This spindle turns a valve's handwheel movement into 15 mm of lift; 1,500 a year. Heights are from its lower tip, valve shut. The tip presses on the flat floor of a 22 mm socket, 30 mm deep, in a disc that must tilt slightly to find its seat. The cover's underside is at 56.8 mm, with a 23 mm hole countersunk at 45° to 28 mm, and must stop and seal the spindle at full lift. Packing for a 22 mm shaft lies from 67.8 to 92.8 mm, and a gland with a 22.5 mm bore above it to 124.8 mm. A fixed Tr22 x 5 nut with a 17 mm core sits from 155.8 to 200.8 mm. The wheel's hub, with a 13 mm square hole, stands from 217 to 236.5 mm under a 0.8 mm washer and an M12 nut, secured by a 2 mm split pin. Torque reaches 28 N m and thrust 11 kN, in water. Fitting is from below.

Everything above the collar must enter from below, so nothing above it is thicker than the shank. The spindle is turned from brass CW617N bar, which doesn't rust in the packing.

The shank is 21.9 mm and polished where the packing runs; the thread is no larger, so it passes the gland. Threads from 128 to 217 mm fill the nut at both ends of travel. Above them everything is 16.3 mm or less and clears the nut's 17 mm core. The relief below the thread is equally thin: 11 kN on 209 mm² gives 53 MPa. A 5 mm cone leads from it to the shank, so that no square step catches in the gland's bore at fitting.

The 29 mm collar has a 45° upper face that meets the countersink after 15 mm. The lower end is 21 mm across and domed to a 100 mm radius, so the disc can tilt.

A 12.9 mm square drives the wheel, which clamps on the shoulder below it. The M12 thread ends in an 8 mm tip, drilled 2 mm for the pin.

The part in CadQuery (millimetres):

```python
"""Stem."""

import math
import cadquery as cq

NECK_TOP = 94
SEAT_Z = 4
BREAK, THREAD_BREAK = 1, 1.5  # chamfers on turned edges
GASKET_GAP = 1.8
PLAY = 0.1
BOX_BOTTOM = -19
STEM_HOLE, BACK_SEAT = 23, 2.5
SMALL_D = 12
STEM_D = 22
LEAD = 5
FLANK = 15
STEM_ROOT = 16.5
STEM_GROOVE = 1.75
LIFT = 15  # three turns, from the disc's seat to the back seat
SHOULDER_H = 8
SEAT_MOUTH = 60
DISC_FACE_D = 52
SOCKET_FLOOR = 12
SOCKET_PLAY = 1  # off the stem's end, so that the seat alone centres the disc
COLLAR_D, COLLAR_BOTTOM = 29, 35
CROWN_R, CROWN_H = 100, 0.4  # the domed end lets the disc find its seat
THREAD_BOTTOM, THREAD_TOP, RELIEF_W = 128, 217, 8
SHANK_LEAD_IN = 5  # a cone from the thread's relief down to the shank
SQUARE = 13  # carries the wheel's torque
SCREW_L, SCREW_RELIEF_D, SCREW_RELIEF_W = 15, 9.4, 3
TIP_D, TIP_L, TIP_HOLE = 8, 5, 2
HUB_TOP = 10.5
HUB_BOTTOM = -9
BONNET_Z = NECK_TOP + GASKET_GAP
DISC_Z = SEAT_Z + SHOULDER_H - (SEAT_MOUTH - DISC_FACE_D) / 2
STEM_Z = DISC_Z + SOCKET_FLOOR
WHEEL_Z = STEM_Z + THREAD_TOP - HUB_BOTTOM
PLATE_Z = WHEEL_Z + HUB_TOP
SQUARE_TOP = PLATE_Z - STEM_Z - SCREW_RELIEF_W - BREAK / 2
STEM_L = SQUARE_TOP + SCREW_L + TIP_L
TIP_HOLE_Z = STEM_L - TIP_L + 0.75 * TIP_HOLE
SHANK_D = STEM_D - PLAY
STEM_END_R = (STEM_D - SOCKET_PLAY) / 2
UNDERCUT_R = STEM_ROOT / 2 - PLAY  # what lies above the stem's thread passes through the bush
STEM_START = THREAD_BOTTOM - LEAD / 2  # first groove of the stem
CONE_Z = BONNET_Z + BOX_BOTTOM - LIFT - STEM_Z + STEM_HOLE / 2 + BACK_SEAT  # apex of the collar's back seat
CROWN_X = (STEM_END_R - BREAK / 2) / 2  # corner that the crown rounds
CROWN_ANGLE = math.atan2(CROWN_H, STEM_END_R - BREAK - CROWN_X)
CROWN_TANGENT = CROWN_R * math.tan(CROWN_ANGLE / 2)  # from that corner to either end of the arc
STEM_END = [(STEM_END_R - BREAK, CROWN_H), (STEM_END_R, CROWN_H + BREAK), (STEM_END_R, COLLAR_BOTTOM),
            (COLLAR_D / 2 - BREAK, COLLAR_BOTTOM), (COLLAR_D / 2, COLLAR_BOTTOM + BREAK)]
STEM_SHANK = [(COLLAR_D / 2, CONE_Z - COLLAR_D / 2), (SHANK_D / 2, CONE_Z - SHANK_D / 2)]
STEM_RELIEF = [(SHANK_D / 2, THREAD_BOTTOM - RELIEF_W - SHANK_LEAD_IN), (UNDERCUT_R, THREAD_BOTTOM - RELIEF_W), (UNDERCUT_R, THREAD_BOTTOM),
               (SHANK_D / 2, THREAD_BOTTOM)]
STEM_HEAD = [(SHANK_D / 2, THREAD_TOP - BREAK), (SHANK_D / 2 - BREAK, THREAD_TOP), (UNDERCUT_R, THREAD_TOP), (UNDERCUT_R, SQUARE_TOP)]
SCREW_RELIEF = [(SCREW_RELIEF_D / 2, SQUARE_TOP), (SCREW_RELIEF_D / 2, SQUARE_TOP + SCREW_RELIEF_W), (SMALL_D / 2, SQUARE_TOP + SCREW_RELIEF_W)]
STEM_TIP = [(SMALL_D / 2, STEM_L - TIP_L - THREAD_BREAK), (SMALL_D / 2 - THREAD_BREAK, STEM_L - TIP_L), (TIP_D / 2, STEM_L - TIP_L),
            (TIP_D / 2, STEM_L - BREAK / 2), (TIP_D / 2 - BREAK / 2, STEM_L)]


def thread_grooves(root, mouth, width, start, end):
    """The turns of a trapezoidal groove between two diameters, from its middle at height start on +x."""
    wide = width + abs(mouth - root) * math.tan(math.radians(FLANK))
    turn = (
        cq.Workplane("XZ")
        .polyline([(root / 2, -width / 2), (mouth / 2, -wide / 2), (mouth / 2, wide / 2), (root / 2, width / 2)])
        .close()
        .sweep(cq.Workplane(obj=cq.Wire.makeHelix(LEAD, LEAD, root / 2)), isFrenet=True)
        .val()
    )
    turns = [turn.moved(cq.Location((0, 0, start + k * LEAD))) for k in range(math.ceil((end - start) / LEAD))]
    return cq.Workplane().newObject(turns)


stem = (
    cq.Workplane("XZ")
    .moveTo(0, 0)
    .lineTo(CROWN_X - CROWN_TANGENT, 0)
    .tangentArcPoint(
        (CROWN_X + CROWN_TANGENT * math.cos(CROWN_ANGLE), CROWN_TANGENT * math.sin(CROWN_ANGLE)), relative=False
    )
    .polyline(
        [*STEM_END, *STEM_SHANK, *STEM_RELIEF, *STEM_HEAD, *SCREW_RELIEF, *STEM_TIP, (0, STEM_L)], includeCurrent=True
    )
    .close()
    .revolve(360, (0, 0, 0), (0, 1, 0))
)
stem = stem.cut(thread_grooves(STEM_ROOT, STEM_D + 1, STEM_GROOVE, STEM_START, THREAD_TOP + LEAD / 2))

around_square = (
    cq.Workplane("XY", origin=(0, 0, THREAD_TOP))
    .circle(STEM_D)
    .rect(SQUARE - PLAY, SQUARE - PLAY)
    .extrude(SQUARE_TOP - THREAD_TOP)
)
tip_hole = cq.Workplane("XZ", origin=(0, 0, TIP_HOLE_Z)).circle(TIP_HOLE / 2).extrude(TIP_D, both=True)

result = stem.cut(around_square).cut(tip_hole)
```
